When no protection module is plugged into its base, this link joins the two ends of one signal line. X counts from the base's middle and Y from the rail face. Contact springs 5.3 mm wide, centred on X ±9.5, press on it near Y 4.75 with about 1.6 N each; their contact plane lies 0.5 mm inside the flat cover behind it. The cover has 0.98 mm pins at (±2.5, 4.9) to hold the link, and 1.3 mm studs of the housing pass through at (±5.3, 5.2). Insulating ribs limit the room to X ±12.7 and Y 3.8 to 8.3. The link carries 5 A, and 2.5 kA in a 10/350 µs impulse, at up to 80 °C. Two go into each product, 400,000 a year.

The link lies flat on the cover, so a blank of 0.5 mm copper puts its face exactly in the contact plane and needs no bends. It is pierced and blanked in one die, tumbled and silver plated for the contacts.

It measures 24 x 3.4 mm, long enough to lie under nearly the full width of both springs. Two 0.9 mm holes press on the cover's pins with 0.08 mm of interference. Two 1.6 mm holes clear the studs by 0.15 mm all round, so that only the pins locate it.

The narrowest section is beside a stud hole: (3.4 - 1.6) x 0.5 = 0.9 mm². A 2.5 kA impulse warms it by about 10 K. The web below that hole is 0.5 mm, one thickness, which still punches cleanly. Corners are rounded to 0.3 mm. The outline is symmetrical end for end, and both faces are alike.

The part in CadQuery (millimetres):

```python
"""Short bridge."""

import cadquery as cq

PLAY = 0.1
BRIDGE_T = 0.5
BRIDGE_H = 1.5
BRIDGE_R = 0.3
LONG_Y = 1.6
RIB = 0.6
SHORT_Y = LONG_Y + BRIDGE_H + 2 * PLAY + RIB
SHORT_X = 12
SHORT_TOP = 7.3
PIN_D = 0.9
SHORT_PINS = [(e * 2.5, 4.9) for e in (-1, 1)]
STAY_X, STAY_Y = 22.4, -0.1  # another stud of the housing, well clear of this link
STUDS = [(-33, -0.3), (-5.3, 5.2), (5.3, 5.2), (STAY_X, STAY_Y), (33, -0.1)]
STUD_D = 1.3
SHORT_HOLES = [(PIN_D, SHORT_PINS), (STUD_D + 3 * PLAY, STUDS[1:3])]

link = (
    cq.Workplane("XY")
    .center(0, (SHORT_Y + SHORT_TOP) / 2)
    .box(2 * SHORT_X, SHORT_TOP - SHORT_Y, BRIDGE_T)
    .edges("|Z")
    .fillet(BRIDGE_R)
)
for d, places in SHORT_HOLES:
    link = link.faces(">Z").workplane(origin=(0, 0, 0)).pushPoints(places).hole(d)

result = link
```
